Two chain wheels lift the carriage of a pallet stacker. They turn on one crosswise pin, which sits in a block on top of the lift cylinder. Design the pin; 150 are needed each year.

Positions are from the pin's middle. The block is 69.85 mm wide, with a 30 mm bore. On each side follow a 5 mm spacer, a 6206 bearing (bore 30, width 16), another 5 mm spacer and a second 6206, so the stack ends at 76.9 mm. The wheel's load acts at 58.4 mm.

Each wheel presses down with 15 kN at the rated load, and with up to 19.5 kN if the cylinder reaches relief pressure. The load comes and goes with every lift, for hundreds of thousands of lifts. The bearings' inner rings are slipped on by hand and must be held endwise. A fitter should be able to change the wheels without a press.

The pin is loaded outside its block, so bending governs. The wheel's load acts 23.5 mm from the block's face: 19.5 kN x 23.5 mm = 458 N m. On a 29.98 mm diameter that is 173 MPa at relief pressure and 133 at the rated load. Because it repeats with every lift, I choose 42CrMo4 over plain carbon steel.

The inner rings have a slip fit for hand assembly, so they can creep on the pin. Induction hardening and grinding give them a hard, true seat over the whole length.

The diameter is the same from end to end. A shoulder would raise the stress near the block, and the pin can now go in from either side. Two grooves for standard 30 mm circlips start 77.1 mm from the middle, 0.15 mm past each stack. The 1.5 mm circlip can shift another 0.1 mm in its 1.6 mm groove, so each stack has about 0.25 mm of play. They lie outside the load, where the pin hardly bends. The pin ends 5 mm past the start of each groove, 164 mm long in all.

The model, in CadQuery:

```python
"""Cross pin."""

import cadquery as cq

CIRCLIPS = {16: (15.2, 1, 1.1, 2.2, 3.7), 20: (19, 1.2, 1.3, 2.6, 4), 30: (28.6, 1.5, 1.6, 3.5, 5), 45: (42.5, 1.75, 1.85, 4.7, 6.7)}  # DIN 471: groove, ring, groove width, back, lug
B6206 = (30, 62, 16)
RAM_HEAD_W = 69.85
SPACER_L = 5
CHAIN_WHEEL_W = 2 * B6206[2] + SPACER_L
CHAIN_Y = RAM_HEAD_W / 2 + SPACER_L + CHAIN_WHEEL_W / 2


def circlip_groove(d, z):
    """DIN 471, from z upward."""
    floor, _, width = CIRCLIPS[d][:3]
    return cq.Workplane("XY", origin=(0, 0, z)).circle(floor / 2 + 3).circle(floor / 2).extrude(width)


CROSS_PIN_CLIP = CHAIN_Y + CHAIN_WHEEL_W / 2 + 0.15

d, half = B6206[0] - 0.02, CROSS_PIN_CLIP + 5
pin = (
    cq.Workplane("XY")
    .circle(d / 2)
    .extrude(half, both=True)
    .faces("<Z or >Z")
    .edges()
    .chamfer(1)
    .cut(circlip_groove(30, CROSS_PIN_CLIP))
    .cut(circlip_groove(30, -CROSS_PIN_CLIP - CIRCLIPS[30][2]))
)

result = pin
```
